- One half of a two-finger gripper's body; a cover closes it at the parting plane y = 0. Datum: centre of the arm's tool face, z outward, fingers part along x.
- Bracket: two cheeks 48 apart. On each, this half takes two M3 screws at z = 26.5 and 39.5, y = -6.5. A 4 mm dowel enters on the +x side at z = 33, y = -10.
- Motor: 22 across, z = 22 to 66. Gearbox: 24 square, z = 66 to 80. The lead screw thrusts up to 1 kN either way.
- Nut on the screw: 24 x 18, sliding between z = 84 and 116; it must not turn.
- Four links 12 thick swing on 4 mm pins, 24 long, at (±17, 105) and (±7.5, 121.5).
- The cover's four M3 screws: x = ±21, z = 59 and 85.
- 100 a year.

The case is bearing block, slide and housing at once, and all of these must line up. So it is milled from 6061 bar, with the rooms and pin holes cut from the parting side in one set-up.

There are three rooms of different depth. Motor and gearbox lie 12 deep, which leaves 3 of wall. The gearbox is held between two shoulders with 0.05 of play at each end. On the narrower rear one, 1 kN gives about 22 MPa over both halves. Its room is wider than the gearbox, so that the cutter's corner radii stay clear. The nut's room is 9.05 deep and guides the nut on its flanks, so one loaded finger doesn't bend the screw. The links' room is 6.2 deep and open to both sides.

Outside, the half is 15 thick, and 12.5 at the head, where the pins just fit. They are pressed 5.8 deep into this half. The neck is 48 wide, for the bracket.

The model, in build123d:

```python
"""Gripper case, drawn flat on its parting plane: x and the origin are the brief's, y here is the brief's z, and z here is the depth into this half, the brief's -y."""

import math
from collections import namedtuple
from build123d import *

PITCH = {2: 0.4, 3: 0.5, 4: 0.7, 5: 0.8, 6: 1, 8: 1.25, 10: 1.5}
PRESS = 0.02  # a hole for a pressed m6 pin is reamed so much under size
FIT = 0.03
CHEEK_T = 5
CHEEK_Z = 33
CHEEK_SCREWS = 13
NECK = 48
CASE_T, HEAD_T, HEAD_Z = 30, 25, 96
CASE_OUTLINE = [(NECK / 2, 14, 4), (NECK / 2, 50, 12), (28, 60, 12), (28, 86, 12), (31, 104, 10), (13, 130, 6)]
CASE_SCREWS = [(x, z) for x in (-21, 21) for z in (59, 85)]
OUTER_PIVOT = (17, 105)
INNER_PIVOT = (7.5, 121.5)
LINK_T = 12
LINK_PLAY = 0.2
PIN_D = 4
GRIP_MOTOR_D = 22
GRIP_GEARBOX = 24
GRIP_MOTOR_Z = (22, 66, 80)
CROSSHEAD = (24, 18)
CHEEK_PIN = 4
CHEEK_PIN_L = 10
CHEEK_PIN_Y = 10
X = Vector(1, 0, 0)
Z = Vector(0, 0, 1)
SIDES = (-1, 1)
Bore = namedtuple("Bore", "at along d depth kind blind head", defaults=("drill", False, None))


def run_out(d):
    """How far the core hole of a blind thread goes past it."""
    return 2 * PITCH[d]


def drill(bores):
    """Cuts the bores out of the piece that is being built."""
    cutters = []
    for b in bores:
        mouth = Plane(b.at, z_dir=b.along)
        cutters.append(Solid.make_cylinder(b.d / 2, b.depth, mouth))
        if b.kind == "tap" and b.blind:
            cutters.append(Solid.make_cylinder((b.d - PITCH[b.d]) / 2, run_out(b.d), mouth.offset(b.depth)))
        if isinstance(b.head, tuple):
            cutters.append(Solid.make_cylinder(b.head[0] / 2, b.head[1], mouth))
        elif b.head:
            cutters.append(Solid.make_cone(b.head / 2, b.d / 4, b.head / 2 - b.d / 4, mouth))
    if cutters:
        add(cutters, mode=Mode.SUBTRACT)


def outline(points, plane=Plane.XY, inset=0):
    """A sketch through corners (u, v) or (u, v, radius); an inset needs them counter-clockwise."""
    bends = []
    for k, p in enumerate(points):
        here = Vector(*p[:2])
        a, b = (here - Vector(*points[k - 1][:2])).normalized(), (Vector(*points[(k + 1) % len(points)][:2]) - here).normalized()
        left = math.copysign(1, a.cross(b).Z)
        here += (Z.cross(a) + Z.cross(b)) * (inset / (1 + a.dot(b)))
        r = p[2] - left * inset if len(p) > 2 else 0
        reach = r * abs(a.cross(b).Z) / (1 + a.dot(b))
        bends.append((here - a * reach, here + b * reach, -left * r))
    with BuildSketch(plane) as sketch:
        with BuildLine():
            for k, (start, end, r) in enumerate(bends):
                if (start - bends[k - 1][1]).length > 1e-6:
                    Line(bends[k - 1][1], start)
                if r:
                    RadiusArc(start, end, r)
        make_face()
    return sketch.sketch


def both_sides(half):
    return half + [(-p[0], *p[1:]) for p in half[::-1]]


GUIDE_X = CROSSHEAD[0] / 2 + 0.05  # the case guides the crosshead, so that a load on one finger doesn't bend the screw
CASE_ROOMS = [(both_sides([(GRIP_MOTOR_D / 2 + 0.05, 18, 4), (GRIP_MOTOR_D / 2 + 0.05, GRIP_MOTOR_Z[1] - 0.05), (16, GRIP_MOTOR_Z[1] - 0.05, 3.5),
                           (16, GRIP_MOTOR_Z[2] + 0.05, 3.5)]), GRIP_GEARBOX / 2),
              (both_sides([(GUIDE_X, GRIP_MOTOR_Z[2] - 8, 3.5), (GUIDE_X, 110), (GUIDE_X + 3.5, 110, 3.5), (GUIDE_X + 3.5, 117.5, 3.5)]),
               CROSSHEAD[1] / 2 + 0.05),
              (both_sides([(40, 92, 4), (40, 140, 4)]), LINK_T / 2 + LINK_PLAY)]
PIVOTS = [(i * x, z) for i in SIDES for x, z in (OUTER_PIVOT, INNER_PIVOT)]
CASE_PIN_HOLES, COVER_PIN_HOLES = ([Bore(Vector(x, z, LINK_T / 2 + LINK_PLAY), Z, d, (HEAD_T - LINK_T) / 2 - LINK_PLAY, "ream") for x, z in PIVOTS]
                                   for d in (PIN_D - PRESS, PIN_D + FIT))
CASE_SIDE_TAPS = [Bore(Vector(i * NECK / 2, CHEEK_Z + k * CHEEK_SCREWS / 2, CHEEK_SCREWS / 2), X * -i, 3, 6.5, "tap", True) for i in SIDES for k in SIDES]
CASE_TAPS = [Bore(Vector(x, z), Z, 3, 7, "tap", True) for x, z in CASE_SCREWS]
CASE_DOWEL_HOLE, COVER_DOWEL_HOLE = ([Bore(Vector(i * NECK / 2, CHEEK_Z, CHEEK_PIN_Y), X * -i, CHEEK_PIN + PRESS, CHEEK_PIN_L - CHEEK_T + 1, "ream", True)]
                                     for i in (1, -1))
bores = CASE_PIN_HOLES + CASE_TAPS + CASE_DOWEL_HOLE

with BuildPart() as piece:
    extrude(outline(both_sides(CASE_OUTLINE)), CASE_T / 2, dir=Z)
    with Locations((0, HEAD_Z, HEAD_T / 2)):  # the head is thinner
        Box(80, 50, CASE_T, align=(Align.CENTER, Align.MIN, Align.MIN), mode=Mode.SUBTRACT)
    for corners, depth in CASE_ROOMS:
        extrude(outline(corners), depth, dir=Z, mode=Mode.SUBTRACT)
    drill(CASE_SIDE_TAPS + bores)

result = piece.part
```
